Visitors see the robot's forearm from all sides, so it needs a smooth skin that also keeps fingers and dust out of the works. Heights are below the elbow's axis.

- Top: the elbow's cuff ends at 52 mm, with a spigot 4 mm long, 42 mm wide and 67 mm deep.
- Inside, down to 222 mm: two plates with screw heads, 28 mm across and 34 mm deep. A cable loop between 79 and 135 mm down reaches 27 mm to front and back. The wrist's servo, between 159 and 185 mm down, reaches 22 mm to the one, and the hand's cable beside it, which hangs down to 201 mm, reaches 24.5 mm to the other.
- Wrist: a round aluminium housing, 38 mm across, from 222 to 242 mm, with four M3 threads a quarter turn apart at 228 mm.
- Below: a 15 mm shaft comes out, and the hand turns with its top at 249 mm.

It goes on from the wrist end before the hand does, and must come off the same way. It carries no load but knocks. 200 a year.

Since the cover slides on from the wrist, it can be one closed sleeve without a seam. It tapers from about 49 x 72 mm at the elbow to 43 x 50 mm at the wrist, so it is widest where it has to pass over the most. At 200 a year I print it in tough resin, with 2 mm walls, then sand and paint it.

It runs from 52.5 to 248 mm, which leaves 1 mm to the turning hand and 0.5 mm to the cuff. If its top edge touched the cuff, a print 0.3 mm too long would put the screw holes off their threads. The wrist end is closed by a 2 mm floor with an 18 mm hole, 1.5 mm clear of the shaft all round. The upper end slips over the cuff's spigot, so only the wrist needs screws. But the spigot fills the sleeve at front and back only: the sleeve is 45 mm wide inside, so a plain one would leave a 1.5 mm slit open at each side and let dust fall in. So its top 4 mm are thickened inward at both sides, to 42.6 mm across. That leaves 0.3 mm of play at each side of the spigot, and still passes over the wrist's housing.

The oval stands farther off the round housing at front and back than at the sides. Bosses inside bridge both gaps. Opposite bosses stand 38.3 mm apart: at 38 mm, the housing's own width, a print that comes out slightly small would jam as it slides on. The screws draw the skin in by no more than that 0.15 mm a side, for then the bosses bear on the housing. The heads sit in 6.2 mm recesses, 1.7 mm deep, so M3 button heads, 1.65 mm high, don't stand out of the skin. With 5 mm of boss under the heads at front and back and 2 mm at the sides, they would stand out by 0.3 and 0.9 mm; the deeper recesses leave 4.45 and 0.85 mm of resin there. Two ring grooves, 1 mm wide and 0.6 mm deep, run round the lower half.

The part in build123d (millimetres):

```python
"""Forearm cover."""

import math
from bisect import bisect
from build123d import *

COVER = 2  # wall of the printed covers
FORM_LEAN = math.tan(math.radians(3))  # draft at the side seams
FOREARM_ROWS = [(-255, 21.5, -25, 25, 2.4), (-248, 21.5, -25, 25, 2.4), (-175, 23, -28, 28, 2.7), (-110, 24, -33, 33, 3.2), (-52, 24.5, -36, 36, 4), (-45, 24.5, -36, 36, 4)]
CLEAR = {2: 2.4, 2.5: 2.9, 3: 3.4, 4: 4.5, 5: 5.5, 6: 6.6, 10: 11}
BEARING_6802 = (15, 17.9, 24, 5)
FOREARM = 248
ELBOW_CUFF = (21, -33, -52)
WRIST_HOUSING = (38, -222, -242)
WRIST_SCREW_Z = -228
FOREARM_SEAMS = (-172, -236)
FOREARM_TOP = ELBOW_CUFF[2] - 0.5  # short of the cuff, so that a long print still meets its threads
TOP_LIP = (2 * ELBOW_CUFF[0] + 0.6, 4)  # width inside, with 0.3 of play at each side of the cuff's spigot; height
UP, DOWN, FRONT, BACK, LEFT, RIGHT = (Vector(v) for v in ((0, 0, 1), (0, 0, -1), (0, -1, 0), (0, 1, 0), (1, 0, 0), (-1, 0, 0)))
ON, HANG = (Align.CENTER, Align.CENTER, Align.MIN), (Align.CENTER, Align.CENTER, Align.MAX)


def between(rows, z):
    """The row at height z, on curves that pass through the given rows and never overshoot them."""
    k = min(max(bisect([r[0] for r in rows], z) - 1, 0), len(rows) - 2)

    def slope(j, i):
        p, q = ((rows[m + 1][i] - rows[m][i]) / (rows[m + 1][0] - rows[m][0]) for m in (max(j - 1, 0), min(j, len(rows) - 2)))
        return 2 * p * q / (p + q) if p * q > 0 else 0

    h = rows[k + 1][0] - rows[k][0]
    t = (z - rows[k][0]) / h
    return [(1 + 2 * t) * (1 - t) ** 2 * rows[k][i] + t * (1 - t) ** 2 * h * slope(k, i) + t * t * (3 - 2 * t) * rows[k + 1][i] + t * t * (t - 1) * h * slope(k + 1, i)
            for i in range(1, len(rows[0]))]


def oval(rows, side=0):
    """The surface through oval rows. side -1 is a front half and 1 a back half, with draft, running on straight past the seam at y = 0."""
    def form(z, t):
        half, front, back, n, x = (*between(rows, z), 0)[:5]
        c, s = math.cos(t), math.sin(t)
        full = (abs(c) ** n + (max(s * side, 0) if side else abs(s)) ** n) ** (1 / n)
        middle, depth = {0: ((front + back) / 2, (back - front) / 2), -1: (0, -front), 1: (0, back)}[side]
        y = depth * s / full
        return Vector(x + (half - FORM_LEAN * side * y) * c / full, middle + y, z)
    return form


def normal(form, z, t):
    return (form(z, t + 0.002) - form(z, t - 0.002)).cross(form(z + 0.1, t) - form(z - 0.1, t)).normalized()


def under(form, z, t, wall):
    """The point at height z that lies one wall inside the surface (outside, if the wall is negative)."""
    if not wall:
        return form(z, t)
    source = z
    for _ in range(4):
        source = z + wall * normal(form, source, t).Z
    p = form(source, t) - normal(form, source, t) * wall
    return Vector(p.X, p.Y, z)


def steps(start, end, count):
    return [start + (end - start) * k / count for k in range(count + 1)]


def outline(form, z, wall=0, count=24):
    points = [under(form, z, t, wall) for t in steps(math.pi / 2, 2.5 * math.pi, count)[:-1]]
    return Wire([Edge.make_spline(points, periodic=True, parameters=list(range(count + 1)))])


def skin(form, heights, wall=0, count=24):
    """A smooth solid through the surface's outlines; with a wall, the room inside it."""
    return Solid.make_loft([outline(form, z, wall, count) for z in heights])


def frame(origin, z, y=None):
    """A place whose z axis points along z, and its y axis along y."""
    return Location(Plane(origin, z_dir=z) if y is None else Plane(origin, x_dir=Vector(y).cross(Vector(z)), z_dir=z))


def level(points, z, way=UP):
    return [frame((x, y, z), way) for x, y in points]


def holes(d, places, depth):
    """Holes that run from each place against its z axis."""
    with Locations(*places):
        Cylinder(d / 2, depth, align=HANG, mode=Mode.SUBTRACT)


WRIST_R = WRIST_HOUSING[0] / 2
# under the screws' heads, 1.7 below the skin
FOREARM_COVER_SCREWS = [frame((0, s * (WRIST_R + 4.6), WRIST_SCREW_Z), (0, s, 0)) for s in (-1, 1)]
FOREARM_SIDE_SCREWS = [frame((s * (WRIST_R + 1), 0, WRIST_SCREW_Z), (s, 0, 0)) for s in (-1, 1)]

form = oval(FOREARM_ROWS)
with BuildPart() as room:
    add(skin(form, steps(-FOREARM + COVER, FOREARM_TOP + 2, 8), COVER, 32))
    with Locations(*[(s * (TOP_LIP[0] / 2 + 5), 0, FOREARM_TOP - TOP_LIP[1]) for s in (-1, 1)]):  # narrower at the top, where the sides close on the spigot
        Box(10, 80, 10, align=ON, mode=Mode.SUBTRACT)
with BuildPart() as cover:
    add(skin(form, steps(-FOREARM, FOREARM_TOP, 8), count=32))
    add(room.part, mode=Mode.SUBTRACT)
    for z in FOREARM_SEAMS:  # the ring seams above the wrist
        with BuildSketch(Plane.XY.offset(z)):
            Rectangle(80, 80)
            add(Face(outline(form, z, 0.6, 32)).translate((0, 0, -z)), mode=Mode.SUBTRACT)
        extrude(amount=1, mode=Mode.SUBTRACT)
    holes(BEARING_6802[0] + 3, level([(0, 0)], -FOREARM, DOWN), COVER)
    for screws, wall in ((FOREARM_COVER_SCREWS, 4.45), (FOREARM_SIDE_SCREWS, 0.85)):  # the bosses end 0.15 short of the housing, so that the cover slides on
        with Locations(*[at * Pos(0, 0, -wall) for at in screws]):
            Cylinder(4.5, wall + 0.2, align=ON)
        holes(CLEAR[3], screws, wall)
        holes(6.2, [at * Pos(0, 0, 6) for at in screws], 6)

result = cover.part
```
